A Schuko plug is earthed through two metal strips on its sides, and this terminal has to reach both. Heights run from the middle of the strap's thickness where it lies flat; y points to the clips.

- Touches strips 32 mm apart, about 23 mm up, with 5 to 8 N each. Free gap 29 mm.
- Clips rise in channels 5.6 mm wide, from y = ±14.2 to ±21.3, closed at 27. The channels begin at 11; below that there is 9.6 mm of width.
- Lies in a bed 8.3 x 36 mm and 0.7 deep, clamped from above by a flat plate.
- Live pins, 4.8 mm across, pass at x = ±9.5.
- Joins a 1.0 mm² copper conductor below, at x = 1.5, y = 1.8, over 4 mm from −24.85 up. The end passes through a 3.5 x 5.4 mm hole before it is joined.
- Carries fault current only. 100,000 a year.

One strip of 0.7 mm brass makes both clips and the tail, so the earth path needs a single crimp. It is stamped and bent in a progressive die and nickel-plated.

Each clip bends in to the 29 mm gap and flares out again at 50 degrees to lead the plug in. The plug pushes it out by 1.5 mm, for about 7 N. The narrow channels allow a 4 mm clip, but an arm of that width all the way down would press too weakly: 3 × 110,000 × 0.114 × 1.5 / 23³ = 4.6 N, with about 325 MPa at its root. Below the channels I widen the arm to 7.6 mm, which brings the force to the 7 N. The root then sees about 260 MPa, and the place where the arm narrows, 12.7 mm below the contact, 7 × 12.7 / 0.327 = 270. Half-hard brass, which yields at about 350, bears both.

A bay is cut in the middle of the flat part, and the tail bends down inside it. The tail is 3.6 mm wide, enough for a fault's short current. Its end is a hook, open for the hole and then rolled shut round the conductor.

The model, in FreeCAD:

```python
"""Earth strap."""

import FreeCAD as App
import Part
from FreeCAD import Vector
from math import cos, copysign, radians, sin, tan

wall = 1.5
thin_wall = 1.2
wire_d, crimp_l = 1.05, 4  # a crimp closes the 1.0 mm2 of loose strands to 0.87
well_depth = 17.5
clip_w = 4
clip_gap = 29
shutter_h = 5.5
rock_room = 1.5
head_room = 1.15
frame_h = rock_room + shutter_h + head_room
plate_t = 2.5
under_floor = -well_depth - thin_wall
plate_z = under_floor - frame_h
lid_z = plate_z - plate_t
sheet, strap_r = 0.7, 1  # strip and inner bend radius
leaf_rise = 15.8
flare_room = 2.4
arm_y, knee_z, knee_angle, lead_l, lead_angle = 17.3, -11, 35, 5.6, 50
root_w = 7.6
root_z = -19.5
bay_x = -0.9
bay_l = 8.6
strap_tail_w = 3.6  # the strap's tail carries only a fault's current
strap_reach, contact_drop = 0.65, 9.5
contact_z = plate_z - flare_room - leaf_rise
strap_z = lid_z - sheet / 2
strap_drop = contact_drop + strap_z - contact_z

xz_plane = App.Rotation(Vector(1, 0, 0), 90)
yz_plane = App.Rotation(Vector(1, 1, 1), 120)


def step(point, length, angle):
    """The point that lies a length further on, at an angle from upright."""
    return point[0] + length * sin(radians(angle)), point[1] + length * cos(radians(angle))


def symmetric(half):
    return [(-y, z) for y, z in reversed(half)] + half


def corner_y(gap, lean, flare, radius):
    """Where a mid-line's corner lies, for two strips that lean together, leave a gap and flare again."""
    lean, flare = radians(lean), radians(flare)
    return (gap + sheet) / 2 - (radius + sheet / 2) * (tan((lean + flare) / 2) * sin(lean) + cos(lean) - 1)


apex_y = corner_y(clip_gap, knee_angle, lead_angle, strap_r)
knee = (arm_y, knee_z - strap_z)
apex = step(knee, (arm_y - apex_y) / sin(radians(knee_angle)), -knee_angle)
strap_line = symmetric([(arm_y, 0), knee, apex, step(apex, lead_l, lead_angle)])
root_line = symmetric([(arm_y, 0), (arm_y, root_z - strap_z)])


def bent_strip(plane, line, width, radius):
    """A strip along a mid-line: up its left side, then back along the other."""
    mid_r = radius + sheet / 2
    edges = []
    for path in (line, line[::-1]):
        points = [Vector(x, y, -width / 2) for x, y in path]
        normals = [Vector(0, 0, 1).cross(b - a).normalize() for a, b in zip(points, points[1:])]
        start = points[0] + normals[0] * (sheet / 2)
        end = points[-1] + normals[-1] * (sheet / 2)
        edges.append(Part.LineSegment(points[0] - normals[0] * (sheet / 2), start).toShape())
        for corner, before, after in zip(points[1:-1], normals, normals[1:]):
            turn = copysign(1, before.cross(after).z)
            middle = before + after
            centre = corner + middle * (turn * mid_r / (1 + before.dot(after)))
            arm = sheet / 2 - turn * mid_r
            bend = centre + before * arm
            bend_end = centre + after * arm
            edges.append(Part.LineSegment(start, bend).toShape())
            edges.append(Part.Arc(bend, centre + middle.normalize() * arm, bend_end).toShape())
            start = bend_end
        edges.append(Part.LineSegment(start, end).toShape())
    strip = Part.Face(Part.Wire(edges)).extrude(Vector(0, 0, width))
    strip.Placement = App.Placement(Vector(0, 0, 0), plane)
    return strip


def tail(tail_w, reach, drop, radius):
    """It ends in a hook, which the crimp rolls round the conductor until its tip is pressed home on the tail."""
    bore_x = (sheet + wire_d) / 2
    left, right = reach - sheet / 2, reach + sheet / 2
    y = tail_w / 2
    bottom, top = -drop, crimp_l - drop
    section = Part.makePolygon([
        Vector(left, y, bottom),
        Vector(right, y, bottom),
        Vector(right, y, top),
        Vector(left, y, top),
        Vector(left, y, bottom),
    ])
    # the shut seam is not drawn
    crimp = Part.Face(section).revolve(Vector(reach + bore_x, y, 0), Vector(0, 0, 1), 360)
    return bent_strip(xz_plane, [(-wall, 0), (reach, 0), (reach, -drop)], tail_w, radius).fuse(crimp)


strap = (
    bent_strip(yz_plane, strap_line, clip_w, strap_r)
    .fuse(bent_strip(yz_plane, root_line, root_w, strap_r))
    .cut(Part.makeBox(root_w, bay_l, 2 * sheet, Vector(bay_x, -bay_l / 2, -sheet)))
    .fuse(tail(strap_tail_w, strap_reach, strap_drop, strap_r))
    .removeSplitter()
)

result = strap
Part.show(result)
```
